- Outer body of a robot finger's first segment, round a steel linkage. The same part serves four fingers: 4,000 a year.
- Datum: knuckle axis; x toward the fingertip, z toward the back of the hand, y across.
- Axles: 2.48 mm in diameter and 11.4 mm long, at (0, 0) and (32, −2.5), with M1.6 screws in both ends, heads 3.2 mm. The heads must seat on steel.
- Inside: link plates 4.1 mm wide overall; beside them, on one side, a return spring that reaches 3.95 mm from the middle; at the knuckle a bracket 8 mm wide; at the front the next segment's lugs, 8 mm wide.
- Motion: 83° about the knuckle; the next segment turns 75° about the front axle. A push rod reaches a crank pin 7.35 mm from the knuckle, on the back.
- Neighbouring fingers stand 19.3 mm apart.
- A rubber grip is bonded round the palm side and held over the back.
- Load on the palm side: about 12.5 N as a finger's share of a carried 5 kg bucket. When the finger squeezes, its servo at stall gives 150 N × 7.35 mm / 16 mm = 69 N at the middle of the grip.

Four fingers can share one mould, so this is a PC-ABS injection moulding. The steel inside carries the finger; the cover gives it shape and takes the grip.

A channel runs right through, 8.2 mm wide at its narrowest, for the 8 mm bracket and lugs and, between them, the spring, which has 0.15 mm to spare there. Two side cores form it and meet at x = 13, so it widens by 0.6° toward each end. At the root the core also opens a stepped slot in the back, where crank and push rod pass.

Shrinkage changes the distance between the axles. Only the front bore locates the cover: it is cored at 2.2 mm and reamed to 2.5. The knuckle axle passes a slot of 3 × 2.7 mm. Hexagonal seats 3.7 mm across the flats stand 11.4 mm apart, the axle's own length, so the heads land on steel.

Outside it is 16 mm wide at most, which keeps the fingers apart. The rubber's bed is sunk 0.75 mm.

CAD program (CadQuery, mm):

```python
"""Finger cover."""

import math
import cadquery as cq

AXLE_BORE = 2.5
AXLES = {"short": 11.4, "medium": 13.4, "housing": 16, "long": 17.4}  # each runs through its mouldings, so that the screws' heads seat on its steel ends
AXLE_SLOT = (3, 2.7)  # a moulding is located by one bore; its other axles pass slots
HEAD_SEAT = 3.7  # across the flats
DRAFT, CORE_DRAFT = 1.0, 0.6
PAD_SINK = 0.75
MIDDLE_JOINT = 32 - 2.5j
CHANNEL_W = 8.2
FIRST_ROWS = [(x, -w, w, z0, z1, n) for x, w, z0, z1, n in (
    (-10, 7.2, -9.3, 6.6, 3), (0, 7.8, -9.8, 7.3, 3), (6, 8, -10, 7.4, 2.9), (16, 7.6, -9.8, 7.3, 2.8), (27, 7.2, -9.3, 7, 2.7), (38, 6.8, -9, 6.2, 2.7))]
FIRST_SIDE = [(-6.3, 9, 0), (0, 0, 8.2), (8, -11, 0), (24, -11, 0), (27.6, -7.4, -1), (32, -2.5, 3.5), (31.2, 2.3, -1.25), (34.3, 5.3, 0), (34.6, 9, 0)]
FIRST_PAD = [(9.8, -12, 0), (22, -12, 0), (26.6, -4.5, 4), (27.6, 2.6, 4), (32.7, 5.7, 1), (33, 9, 0), (29.6, 9, 0), (29.4, 6.3, 0.8), (24, 4.3, 14),
             (8, 3.3, 1.8), (7.4, 9, 0), (2.4, 9, 0), (3.4, 0, 12)]
FIRST_CHANNEL = (-6.7, 4.6, 13)  # floor, roof, and where the two cores meet


def turn(degrees):
    return complex(math.cos(math.radians(degrees)), math.sin(math.radians(degrees)))


def xy(point):
    return point.real, point.imag


def running(steps):
    """The distance run before each step and after the last."""
    run = [0]
    for step in steps:
        run.append(run[-1] + step)
    return run


def step_at(run, s):
    """The number of the step on which the distance s falls."""
    return min(sum(r <= s for r in run), len(run) - 1) - 1


def belt(sketch, wheels, grow=0.0):
    """Draws a belt laid anticlockwise round circles (x, y, r), moved outward by grow; a negative r is a hollow, 0 a corner."""
    runs, path = [], []
    for (x0, y0, r0), (x1, y1, r1) in zip(wheels, [*wheels[1:], wheels[0]]):
        a, b = complex(x0, y0), complex(x1, y1)
        slope = (r0 - r1) / abs(b - a)
        out = (b - a) / abs(b - a) * complex(slope, -math.sqrt(1 - slope ** 2))
        runs.append((a + r0 * out, b + r1 * out, out))
    for (_, end, out), (onward, _, out_next) in zip(runs, [*runs[1:], runs[0]]):
        if abs(onward - end) > 1e-6:
            path.append((end + grow * out, onward + grow * out_next))
        else:
            corner = end + grow * (out + out_next) / (1 + (out * out_next.conjugate()).real)
            path.append((corner, corner))
    sketch = sketch.moveTo(*xy(path[-1][1]))
    for end, onward in path:
        sketch = sketch.lineTo(*xy(end))
        if onward != end:
            sketch = sketch.tangentArcPoint(xy(onward), relative=False)
    return sketch.close()


def rounded(corners):
    """The wheels of a belt along an anticlockwise polygon whose corners (x, y, r) are filleted."""
    points, wheels = [complex(x, y) for x, y, _ in corners], []
    for before, here, after, (_, _, r) in zip([points[-1], *points], points, [*points[1:], points[0]], corners):
        way = (here - before) / abs(here - before)
        onward = (after - here) / way
        bend = math.atan2(onward.imag, onward.real)
        r = math.copysign(r, bend)
        wheels.append((*xy(here + way * r * complex(-math.tan(bend / 2), 1)), r))
    return wheels


def oblong(x0, x1, y0, y1, r=0):
    return rounded([(x0, y0, r), (x1, y0, r), (x1, y1, r), (x0, y1, r)])


def tapered(plane, start, length, wheels, taper):
    """A belt's inside drawn out from start, narrowing by the taper; its sharp corners stay sharp."""
    grow = -abs(length) * math.tan(math.radians(taper))
    near = belt(cq.Workplane(plane).workplane(offset=start), wheels)
    far = belt(cq.Workplane(plane).workplane(offset=start + length), wheels, grow)
    return cq.Workplane(obj=cq.Solid.makeLoft([near.val(), far.val()]))


def between(rows, stations):
    """Evenly spaced rows on curves through the given ones, which never overshoot."""
    steps = [math.dist(a[:5], b[:5]) for a, b in zip(rows, rows[1:])]
    rates = [[(v - u) / h for u, v in zip(a, b)] for a, b, h in zip(rows, rows[1:], steps)]
    slopes = [rates[0], *([2 * p * q / (p + q) if p * q > 0 else 0 for p, q in zip(a, b)] for a, b in zip(rates, rates[1:])), rates[-1]]
    run, out = running(steps), []
    for s in (run[-1] * i / (stations - 1) for i in range(stations)):
        k = step_at(run, s)
        t, h = (s - run[k]) / steps[k], steps[k]
        out.append([(1 + 2 * t) * (1 - t) ** 2 * a + t * (1 - t) ** 2 * h * p + t * t * (3 - 2 * t) * b + t * t * (t - 1) * h * q
                    for a, b, p, q in zip(rows[k], rows[k + 1], slopes[k], slopes[k + 1])])
    return out


def arch(half, high, n, shares):
    """Points (y, z) at shares of the way over half a superellipse."""
    fine = [(math.cos(k * math.pi / 400), math.sin(k * math.pi / 400) ** (2 / n) if 0 < k < 400 else 0) for k in range(401)]
    fine = [complex(half * math.copysign(abs(c) ** (2 / n), c), high * rise) for c, rise in fine]
    run = running(abs(b - a) for a, b in zip(fine, fine[1:]))
    spots = [(step_at(run, share * run[-1]), share * run[-1]) for share in shares]
    return [xy(fine[i] + (fine[i + 1] - fine[i]) * (s - run[i]) / (run[i + 1] - run[i])) for i, s in spots]


def ring(points):
    spline = cq.Edge.makeSpline([cq.Vector(*p) for p in points], periodic=True, parameters=[float(k) for k in range(len(points) + 1)])
    return cq.Wire.assembleEdges([spline])


def limb(rows, under=0.0):
    """A smooth solid through rows, lying under their surface by so much."""
    rows = [(x, y0 + under, y1 - under, z0 + under, z1 - under, n) for x, y0, y1, z0, z1, n in rows]
    sections = []
    for x, y0, y1, z0, z1, n in between(rows, 10):
        upper = arch((y1 - y0) / 2, (z1 - z0) / 2, n, [(k + 0.5) / 12 for k in range(12)])
        points = [(x, (y0 + y1) / 2 + side * y, (z0 + z1) / 2 + side * z) for side in (1, -1) for y, z in upper]
        sections.append(ring(points[15:] + points[:15]))
    return cq.Workplane(obj=cq.Solid.makeLoft(sections))


def prism(wheels, reach=14, draft=DRAFT):
    """A belt's inside drawn out to both sides of a mould's parting, narrowing by the draft."""
    return tapered("XZ", 0, reach, wheels, draft).union(tapered("XZ", 0, -reach, wheels, draft))


def axle_seats(piece, places, length):
    """Cuts a hexagonal seat for a screw head at each end of an axle."""
    for side in (1, -1):
        for at in places:
            hexagon = rounded([(*xy(complex(*at) + HEAD_SEAT / math.sqrt(3) * turn(60 * k)), 0) for k in range(6)])
            piece = piece.cut(tapered("XZ", side * length / 2, side * 4, hexagon, -3 * DRAFT))
    return piece


def axle_slot(at):
    """Lets an axle pass whatever the moulding's shrinkage."""
    return cq.Workplane("XZ").center(*at).slot2D(*AXLE_SLOT).extrude(12, both=True)


def first_cores():
    """The channel through a first segment, as its root and its front half."""
    floor, roof, waist = FIRST_CHANNEL
    w = CHANNEL_W / 2
    bore = rounded([(-w, floor, 1.2), (w, floor, 1.2), (w, roof, 0.7), (-w, roof, 0.7)])
    root = (
        tapered("YZ", waist, -35, bore, -CORE_DRAFT)
        .union(tapered("YZ", 7, -29, oblong(-w - 0.1, w + 0.1, -13, 0), -CORE_DRAFT))  # slot for the bracket
        .union(tapered("YZ", -6.1, -15.9, oblong(-w - 0.15, w + 0.15, -1, 11), -CORE_DRAFT))  # stepped slot for the crank
        .union(tapered("YZ", -4.1, -17.9, oblong(-2.5, 2.5, 0, 11), -CORE_DRAFT))
        .union(tapered("YZ", -1.9, -4, oblong(-2.35, 2.35, 0, 6.2), -CORE_DRAFT))
    )
    front = tapered("YZ", waist, 35, bore, -CORE_DRAFT)
    return root, front


def first_pad_zone():
    return prism(rounded(FIRST_PAD), draft=-DRAFT)


def first_blank():
    cover = (
        limb(FIRST_ROWS)
        .intersect(prism(FIRST_SIDE))
        .cut(first_pad_zone().cut(limb(FIRST_ROWS, PAD_SINK)))
    )
    cover = axle_seats(cover, [(0, 0), xy(MIDDLE_JOINT)], AXLES["short"])
    return cover.cut(axle_slot((0, 0)))


root, front = first_cores()
axle = cq.Workplane("XZ").center(*xy(MIDDLE_JOINT)).circle(AXLE_BORE / 2).extrude(12, both=True)
result = first_blank().cut(root).cut(front).cut(axle)
```
